The equipment boxes along both sides of an outdoor robot, 296 mm long and 56 mm deep, each need a cover that ends flush with the deck (200 a year). Under one of them a satellite antenna reaches to 9 mm below deck level and must see the sky through it. Measured from the box's middle, the cover rests on three 8 mm aluminium walls at x = -144, -42 and 144, tapped M3 in the middle of the depth, and the box's front sheet is held to the cover's long edge by one M3 screw at x = 49, 4 mm below the deck; temperatures run from -30 to 50 °C.

Metal would blind the antenna, so the cover is plastic. I take acetal plate, 8 mm thick, with its outline and slots routed. Moulding makes no sense for 200 a year. The thickness leaves 1 mm above the antenna and 2.5 mm on either side of the M3 thread in the edge.

Acetal moves far more with temperature than the aluminium walls. The edge screw at x = 49 holds the lid, and the farthest wall screw is 193 mm away. Between 20 and -30 °C the difference there is 193 × 87e-6 × 50 = 0.84 mm. The wall screws therefore pass through slots, 5 mm long and 3.4 mm wide, which let an M3 screw shift 1 mm each way.

The end slots come within 1.5 mm of the lid's ends. That is thin, so the screws should be tightened only lightly.

The part in CadQuery (millimetres):

```python
"""Box lid."""

import cadquery as cq

BOX_LENGTH = 296
BOX_DEPTH = 56
BOX_T = 8
BOX_WALL_X = (-144, -42, 144)
FACE_EDGE_X = 49
BOX_LID_SLOT = 1.6  # under the screw heads, so that the lid can grow and shrink
THREAD_PITCH = {3: 0.5, 4: 0.7, 5: 0.8, 6: 1, 8: 1.25}
TAP_DRILL = {3: 2.5, 4: 3.3, 5: 4.2, 6: 5, 8: 6.8}
CLEAR = {3: 3.4, 4: 4.5, 5: 5.5, 6: 6.6, 8: 8.5}


def tapped(point, d, depth):
    """A blind thread, with the tap drill's hole and point below it; its mouth looks along +y."""
    core, bottom = TAP_DRILL[d] / 2, depth + 3 * THREAD_PITCH[d]
    half = [(0, 0), (d / 2, 0), (d / 2, -depth), (core, -depth), (core, -bottom), (0, -bottom - 0.6 * core)]
    return cq.Workplane("XY", origin=point).polyline(half).close().revolve(360, (0, 0, 0), (0, 1, 0))


lid = (
    cq.Workplane("XY")
    .box(BOX_LENGTH, BOX_DEPTH, BOX_T)
    .faces(">Z")
    .workplane(origin=(0, 0, 0))
    .pushPoints([(x, 0) for x in BOX_WALL_X])
    .slot2D(BOX_LID_SLOT + CLEAR[3], CLEAR[3])
    .cutThruAll()
    .cut(tapped((FACE_EDGE_X, BOX_DEPTH / 2, 0), 3, 8))
)

result = lid
```
